This cap closes the filler of a kerosene lantern's pressure tank, shows the pressure and lets it off. It screws by bare hand on a neck with an M20x1 thread and a 15 mm bore, and seals on its rim through a rubber washer, 20 x 12 x 1.5 mm, which must stay in the cap when it is off. It carries a gauge, 23 mm across and 8.7 mm thick, on a 1 mm washer; the gauge's central M5 stud reaches 5 mm below that washer, and an M2x3 screw locks it from the side. It also takes an M4x0.5 vent screw with a cone tip and a 12 mm knurled head, which must release the tank's air before the cap is loosened. Working pressure is 3 bar, proof 6 bar, or 190 N over the washer. Make 20,000 a year, for outdoor use in salt air.

Hand tightening asks for a grip, so the cap has two wings, 40 mm over their tips and 9 mm thick. Wings waste metal if cut from bar; at 20,000 a year I forge the cap in brass CW617N, with 1.5 degrees of draft from a parting plane 9.5 mm above the mouth, then turn and drill it.

The thread is 5 mm long. Behind it a 20.4 mm relief, 2 mm high, keeps the washer. The gauge sits in a 23.5 mm recess on top.

One wing gives the metal for the vent, 16 mm off the axis. A 1.5 mm cross hole leads there from the central hole, just below the gauge's stud, so gauge and vent share one passage. The cone shuts a 1.5 mm hole; lifted, it frees a 1.2 mm side outlet. The cross hole's outer end is closed by a 2.5 mm stainless steel ball, pressed to a step; plain steel would rust there.

Nickel plating resists the salt; the threads are masked.

The model, in FreeCAD:

```python
"""Filler cap."""

import FreeCAD as App
import Part
from FreeCAD import Vector
from math import radians, tan

M20, M5, M4_FINE, M2 = (20, 1), (5, 0.8), (4, 0.5), (2, 0.4)
FILLER_CAP_D, FILLER_SKIRT_D, FILLER_CAP_H, FILLER_PARTING, FILLER_DRAFT, WING, WING_H = 27.5, 25.5, 25, 9.5, 1.5, (40, 9, 2), 17
FILLER_FLOOR = 7
GAUGE_D, GAUGE_FLOOR, LOCK_SCREW_Z = 23, 15, 17.5
VENT_X = 16
VENT_SEAT = 11
VENT_BORE = 1.5
VENT_OUTLET = (1.2, 12.2)
CROSS_HOLE_Z = 9
PLUG_BORE = 2.47
PLUG_FLOOR = 17.6

X, Y, Z = Vector(1, 0, 0), Vector(0, 1, 0), Vector(0, 0, 1)


def core(size):
    """The tapping drill."""
    return round(size[0] - size[1] + 0.01, 1)


def bore(d, z0, z1, x=0):
    return Part.makeCylinder(d / 2, z1 - z0, Vector(x, 0, z0), Z)


def cross_hole(d, x, z):
    return Part.makeCylinder(d / 2, WING[0] - x, Vector(x, 0, z), X)


def wing_outline(inset, z):
    """The rounded rectangle of the wings, drawn in by the draft at a height."""
    x, y = WING[0] / 2 - WING[2], WING[1] / 2 - WING[2]
    corners = [(x, y, 0), (-x, y, 90), (-x, -y, 180), (x, -y, 270)]
    arcs = [Part.makeCircle(WING[2] - inset, Vector(cx, cy, z), Z, a, a + 90) for cx, cy, a in corners]
    edges = []
    for i, arc in enumerate(arcs):
        edges.append(Part.makeLine(arcs[i - 1].Vertexes[-1].Point, arc.Vertexes[0].Point))
        edges.append(arc)
    return Part.Wire(edges)


def forging_half(d, height, wing_height):
    """A drafted round body with its wings, upward from the parting plane."""
    draft = tan(radians(FILLER_DRAFT))
    body = Part.makeCone(d / 2, d / 2 - height * draft, height)
    wings = Part.makeLoft([wing_outline(0, 0), wing_outline(wing_height * draft, wing_height)], True, True)
    return body.fuse(wings).removeSplitter()


def filler_cap_forging():
    skirt = forging_half(FILLER_SKIRT_D, FILLER_PARTING, FILLER_PARTING).mirror(Vector(0, 0, 0), Z)
    cap = forging_half(FILLER_CAP_D, FILLER_CAP_H - FILLER_PARTING, WING_H - FILLER_PARTING)
    return cap.fuse(skirt).removeSplitter().translated(Vector(0, 0, FILLER_PARTING))


result = (
    filler_cap_forging()
    .cut(bore(M20[0], 0, FILLER_FLOOR - 2))
    .cut(bore(M20[0] + 0.4, FILLER_FLOOR - 2, FILLER_FLOOR))  # thread relief, which keeps the gasket
    .cut(bore(core(M5), FILLER_FLOOR, GAUGE_FLOOR))
    .cut(bore(M5[0], GAUGE_FLOOR - 6.5, GAUGE_FLOOR))
    .cut(bore(GAUGE_D + 0.5, GAUGE_FLOOR, FILLER_CAP_H))
    .cut(bore(6, WING_H, FILLER_CAP_H, VENT_X))
    .cut(bore(core(M4_FINE), VENT_SEAT, WING_H, VENT_X))
    .cut(bore(M4_FINE[0], VENT_SEAT + 1, WING_H, VENT_X))
    .cut(bore(VENT_BORE, CROSS_HOLE_Z, VENT_SEAT, VENT_X))
    .cut(cross_hole(VENT_BORE, 0, CROSS_HOLE_Z))
    .cut(cross_hole(PLUG_BORE, PLUG_FLOOR, CROSS_HOLE_Z))
    .cut(cross_hole(VENT_OUTLET[0], VENT_X, VENT_OUTLET[1]))
    .cut(Part.makeCylinder(M2[0] / 2, FILLER_CAP_D - GAUGE_D / 2, Vector(0, -GAUGE_D / 2, LOCK_SCREW_Z), -Y))
    .removeSplitter()
)
Part.show(result)
```
